Four small photo sensors watch a flag that passes along the side of a beam. Each needs a bracket that can be slid to its place and locked; 1,200 brackets a year.

Datum: the beam's side face and the centreline of its T-slot.
- T-slot: 8 mm, running along the travel, with M5 nuts 12 long.
- Sensor: its light slot is centred 15 out from the side face. It has two ears with Ø3.2 holes, 19 apart across the travel, 15 ± 9.5 out and level with the centreline. The ears' flat faces look along the travel.
- The flag's lower edge passes 10 above the centreline.
- Reach no more than 45 out from the beam.
- The sensor weighs 4 g; it mustn't turn when its cable is pulled.

Equal-leg angle is already the right shape, so the bracket is a slice of 30 x 30 x 3 mm aluminium angle. It is sawn 16 mm wide, drilled and tapped in a jig, and anodised. No bending or milling is needed.

One leg lies on the beam, along the T-slot. It has two 5.5 mm holes, at 11 and 24 mm from the corner. With two screws the bracket can't turn when the cable is pulled. Their 13 mm pitch leaves 1 mm between the 12 mm nuts.

The other leg stands out from the beam and takes the sensor's ears on two M3 threads, 5.5 and 24.5 mm out. The 30 mm leg leaves 5.5 mm beyond the outer one. Three millimetres of wall give six turns of M3 thread, enough for 4 g.

The width of 16 mm puts the upper edge 8 mm above the centreline, so the flag passes 2 mm over it.

The model, in CadQuery:

```python
"""Sensor bracket. A slice of angle: its foot lies on y = 0 and its leg on x = 0."""

import cadquery as cq

CLEARANCE = {3: 3.4, 4: 4.5, 5: 5.5, 6: 6.6, 8: 9.0, 10: 11.0}
BEAM_W = 160
FLAG_Y = 95
SENSOR_Y = FLAG_Y
SENSOR_PITCH = 19
SENSOR_HOLES = [SENSOR_Y - BEAM_W / 2 + way * SENSOR_PITCH / 2 for way in (-1, 1)]
BRACKET_LEG, BRACKET_T, BRACKET_W, BRACKET_HOLES = 30, 3, 16, (11, 24)


leg, t = BRACKET_LEG, BRACKET_T
bracket = (
    cq.Workplane("XY")
    .polyline([(0, 0), (leg, 0), (leg, t), (t, t), (t, leg), (0, leg)])
    .close()
    .extrude(BRACKET_W / 2, both=True)
    .copyWorkplane(cq.Workplane("XZ"))
    .pushPoints([(x, 0) for x in BRACKET_HOLES])
    .hole(CLEARANCE[5])
    .copyWorkplane(cq.Workplane("YZ", origin=(t, 0, 0)))
    .pushPoints([(y, 0) for y in SENSOR_HOLES])
    .hole(3)
)

result = bracket
```
